- Closes a four-pole plug and holds it on the back of a 1.2 mm steel plate, with 1.7 mm of upward play.
- Datum: the plate's front face, upper edge and centreline; plus is to the right, seen from the front.
- Plate's rib: 15.8 wide, 3.4 proud of the back, ending 16.6 down. Stop rivet: 3.8 across, 8 down.
- A steel spring's wings, 24 wide, lie 4.6 to 5.3 back, 82.2 to 88.7 down, and can retain the foot. Its 9 mm stem rises to 70.2 down.
- Plug body: rim 6.6 back, 38 wide, top 26.7 down. Live cells, one round each fork contact, 7.7 wide and 8.4 deep, at 9 pitch; they start 28.3 down and end 43.7, 55.7, 67.7 and 79.7 down, from left to right. 2.9 mm screws at ±21.5, 36.7 down, and at +21.5, 73.7 down.
- Leads, 4.2 thick, rise at ±4.5 and ±13.5, 9.5 back; grip them above the edge.
- Unplugging pulls the body back with 80 N, at worst 140 N. Creepage 10 mm.
- 20,000 a year.

One moulding in PA6-GF30 V0 covers the cells, slides on the plate and holds the leads. Its basis is a 1.6 mm plate.

Two runners stand astride the rib with 0.1 mm a side. At the top, two arms rest on the plate's edge and end in fingers 2 mm thick in front of it. At the foot, the runners' ends are toes that sit between plate and spring wings. Fingers and toes together take the unplugging pull. A cross wall stops 1.7 mm below the rivet and so sets the play. Windows behind fingers and toes let the mould's core form them without slides.

The pull enters at three screw lobes. They are 2.4 mm thick, which cuts bending stress by (2.4 / 1.6)² = 2.25 against the plain plate, and are blended in with 5 mm radii.

A wall 7.8 mm deep lines each cell, to lengthen the creepage path through the seam. Above the edge, slots between teeth squeeze the leads to 3.7 mm.

The part in CadQuery (millimetres):

```python
"""Plug carrier.

The frame is the steel plate. x runs to the right, seen from the front, and y back from the frame's front face.
z runs up from the middle of the plug's four poles, 55.7 below the frame's upper edge with the plug at its lowest.
"""

from math import radians, tan

import cadquery as cq

DRAFT, SHUT_OFF = 0.6, 3  # degrees: on walls, and where mould steel shuts on steel
PLAY, SNUG, ROOT_R = 0.2, 0.1, 0.4
CARRIER_RAIL = 75
SLOT_TOP = 175.5
LIP_Z = SLOT_TOP - CARRIER_RAIL
WIDTH = 54
HEIGHT = 190
SHEET = 1.2
BEAD_W = 9
BEAD_H = 3.4
BEAD_Y, BEAD_ROOT = SHEET + BEAD_H, BEAD_W + 2 * BEAD_H
RIVET_Z = 182
RIVET_BULGE = 3.8
LEAF_T = 0.7
LEAF_W = 24
PRELOAD = 1.2
LEAF_Z = LIP_Z + PRELOAD - LEAF_T / 2
LEAF_FOOT = 18.5
WING_H = 6.5
LEAD_PITCH = 9
LEAD_Y = 9.5
GRIP_D = 3.7
BAR_PITCH = 12
BAR_DROP = 2.5
SEATED, FLOAT = 1.2, 1.7  # the plug's lift on the busbars, and its whole play: it takes up the arc in which the plate is swung onto them
PLUG_Z = LIP_Z + CARRIER_RAIL / 2 - BAR_DROP - SEATED
POLES = [((i - 1.5) * LEAD_PITCH, (1.5 - i) * BAR_PITCH) for i in range(4)]  # lead x and bar z of N, L1, L2, L3
PLUG_W, PLUG_TOP, CELL_FOOT, WALL, PARTITION, CORNER_R = 38, 29, 6, 1.6, 1.3, 0.8
RUNNER_Y = SHEET + PLAY
PLATE_Y = 5
PLUG_SCREWS = [(-21.5, 19), (21.5, 19), (21.5, -18)]
BOSS_D = 6.2
CLEAR_D = 3.3
LOBE_R, LOBE_REACH, LOBE_Y = 5, 7, PLATE_Y - WALL / 2  # the carrier's screw lobes: their blends, and the thicker wall round each
RIM_Y = PLATE_Y + WALL
EDGE_Z = HEIGHT - PLUG_Z  # the frame's upper edge
OUTLET_X, OUTLET_Z, BAR_Z, BAR_H = (-19, 21), EDGE_Z - 17, EDGE_Z + 1, 2.5
OUTLET_SLOTS, SLOT_H = [(-4, 4), (3.5, 7), (13.5, 7)], 3  # x, wide
ARM_X, ARM_W, ARM_H, ARM_Y, FINGER_L, FINGER_T = (-10.1, 20.3), 2.6, 5, 15.5, 7, 2
TEETH_Y, FLARE = 12.5, 1.5
FOOT_Z, RUNNER, CHANNEL_W, NECK_W, LAP_T, LAP_H = -32, 2, BEAD_ROOT + PLAY, 20.6, 1, 7.8
STOP_Z, STOP_T, GROOVE_W = RIVET_Z - PLUG_Z - RIVET_BULGE / 2 - FLOAT, 2, RIVET_BULGE + 0.6  # the wall that meets the rivet


def across(y):
    """The plane at depth y, with x and z as its axes; it looks to the front."""
    return cq.Workplane("XZ", origin=(0, y, 0))


def block(x, z, wide, high, y_from, y_to, draft=DRAFT, r=0):
    """A drafted block about (x, z) that narrows from y_from to y_to."""
    outline = cq.Sketch().rect(wide, high)
    if r:
        outline = outline.vertices().fillet(r)
    plane = cq.Plane(origin=(x, y_from, z), xDir=(1, 0, 0), normal=(0, y_to - y_from, 0))
    return cq.Workplane(plane).placeSketch(outline).extrude(abs(y_to - y_from), taper=draft)


def cell(x, z, inset, y_from, y_to):
    """One pole's cell, from under its fork to the top wall, less an inset all round."""
    low, high = z - CELL_FOOT + inset, PLUG_TOP - WALL - inset
    return block(x, (low + high) / 2, LEAD_PITCH - PARTITION - 2 * inset, high - low, y_from, y_to, r=max(CORNER_R - inset, ROOT_R))


def lead_slots(low, high, mouth_y):
    """Four U-slots that squeeze the leads; they widen toward their mouths, and so leave no undercut."""
    r = GRIP_D / 2
    slots = cq.Workplane("XY", origin=(0, 0, low))
    for x, _ in POLES:
        slots = (
            slots.moveTo(x - r, LEAD_Y)
            .threePointArc((x, LEAD_Y - r), (x + r, LEAD_Y))
            .lineTo(x + r + PLAY, mouth_y)
            .lineTo(x - r - PLAY, mouth_y)
            .close()
        )
    return slots.extrude(high - low)


def carrier_gaps():
    """The room for the frame's edge behind each finger, and for the latch spring's wings behind the toes."""
    grow, wings = 2 * (ARM_Y + PLAY) * tan(radians(SHUT_OFF)), LEAF_Z + WING_H + 2 * PLAY - PLUG_Z
    fingers = [block(x, EDGE_Z - FINGER_L / 2, ARM_W + grow, FINGER_L + grow, ARM_Y, -PLAY, SHUT_OFF) for x in ARM_X]
    return [*fingers, block(0, FOOT_Z, LEAF_W + 2 * CORNER_R, 2 * (wings - FOOT_Z), RIM_Y, BEAD_Y - PLAY, SHUT_OFF)]


(left, right), top, spine_top = OUTLET_X, BAR_Z + BAR_H, BAR_Z - SLOT_H
side, neck = PLUG_W / 2, NECK_W / 2

# One plate: the plug's cover, notched for the latch spring's foot, a neck, and the outlet
corners = [  # x, z, corner radius
    (-side, FOOT_Z, 2), (side, FOOT_Z, 2), (side, PLUG_TOP, WALL), (neck, PLUG_TOP, 1), (neck, OUTLET_Z, 1), (right, OUTLET_Z, 1),
    (right, top, 0), (left, top, 0), (left, OUTLET_Z, 1), (-neck, OUTLET_Z, 1), (-neck, PLUG_TOP, 1), (-side, PLUG_TOP, WALL),
]
plate = across(PLATE_Y).polyline([(x, z) for x, z, _ in corners]).close().extrude(-WALL)
for x, z, r in corners:
    if r:
        plate = plate.edges(cq.selectors.NearestToPointSelector((x, PLATE_Y + WALL / 2, z))).fillet(r)
notch_h = 2 * (LEAF_Z + LEAF_FOOT + 2 * PLAY - PLUG_Z - FOOT_Z)
plate = plate.cut(across(PLATE_Y).center(0, FOOT_Z).rect(BEAD_W + 2, notch_h).extrude(-WALL).edges("|Y").fillet(1))
plate = plate.union(across(PLATE_Y).pushPoints(PLUG_SCREWS).circle(BOSS_D / 2).extrude(-WALL))
for x, z in PLUG_SCREWS:
    root_x = side if x > 0 else -side
    root = cq.selectors.BoxSelector((root_x - SNUG, PLATE_Y, z - BOSS_D / 2), (root_x + SNUG, RIM_Y, z + BOSS_D / 2))
    plate = plate.edges("|Y").edges(root).fillet(LOBE_R)
plate = plate.cut(across(PLATE_Y).pushPoints(PLUG_SCREWS).circle(CLEAR_D / 2).extrude(-WALL))
for x, wide in OUTLET_SLOTS:
    plate = plate.cut(across(PLATE_Y).center(x, BAR_Z - SLOT_H / 2).rect(wide, SLOT_H).extrude(-WALL))

# The screw lobes, which pull the plug body off the bars, are thicker toward the front
lobes = across(LOBE_Y).pushPoints(PLUG_SCREWS).circle(LOBE_REACH).extrude(-WALL)
carrier = plate.union(plate.translate((0, LOBE_Y - PLATE_Y, 0)).intersect(lobes))

# Two runners slide on the frame's back: astride its rib, from their toes to the stop; then narrow beside the rivet
for wide, low, high in ((CHANNEL_W, FOOT_Z, STOP_Z), (GROOVE_W, STOP_Z - RUNNER, spine_top)):
    carrier = carrier.union(block(0, (low + high) / 2, wide + 2 * RUNNER, high - low, PLATE_Y, RUNNER_Y))
for wide, low, high in ((CHANNEL_W, FOOT_Z - WALL, STOP_Z - STOP_T), (GROOVE_W, STOP_Z, spine_top - RUNNER)):
    carrier = carrier.cut(block(0, (low + high) / 2, wide, high - low, RUNNER_Y, PLATE_Y))

# A wall round each fork lines its cell to the floor: 10 of creepage through the seam. Pads close the body's lead slots
for x, z in POLES:
    lining = cell(x, z, PLAY, RIM_Y, RIM_Y + LAP_H).cut(cell(x, z, PLAY + LAP_T - SNUG, RIM_Y + LAP_H, RIM_Y))
    carrier = carrier.union(lining)
carrier = carrier.cut(lead_slots(PLUG_TOP - 2 * WALL, PLUG_TOP - WALL, RIM_Y + LAP_H))
for x, _ in POLES:
    carrier = carrier.union(block(x, PLUG_TOP - WALL / 2 - PLAY, GRIP_D - PLAY, WALL, RIM_Y, LEAD_Y - GRIP_D / 2))

# Five teeth behind the top bar grip the leads again
comb = [(left, RIM_Y), (ARM_X[1], RIM_Y), (ARM_X[1], TEETH_Y)]
for x, _ in reversed(POLES):
    comb += [
        (x + GRIP_D / 2 + FLARE, TEETH_Y),
        (x + GRIP_D / 2, TEETH_Y - FLARE),
        (x - GRIP_D / 2, TEETH_Y - FLARE),
        (x - GRIP_D / 2 - FLARE, TEETH_Y),
    ]
comb.append((left + FLARE, TEETH_Y))
teeth = (
    cq.Workplane("XY", origin=(0, 0, BAR_Z))
    .polyline(comb)
    .close()
    .extrude(BAR_H)
    .intersect(block(0, BAR_Z + BAR_H / 2, WIDTH, BAR_H, RIM_Y, TEETH_Y))
    .cut(lead_slots(BAR_Z, top, TEETH_Y))
)
carrier = carrier.union(teeth)

# Two arms reach over the frame's edge and end in fingers
for x in ARM_X:
    carrier = carrier.union(block(x, EDGE_Z + (ARM_H - FINGER_L) / 2, ARM_W, ARM_H + FINGER_L, PLATE_Y, -PLAY - FINGER_T, SHUT_OFF))
    carrier = carrier.union(block(x, EDGE_Z + ARM_H / 2, ARM_W, ARM_H, PLATE_Y, ARM_Y, SHUT_OFF / 2))
carrier = carrier.edges("|X").edges("<Y").edges(">Z").fillet(FINGER_T)
for gap in carrier_gaps():
    carrier = carrier.cut(gap)

result = carrier
```
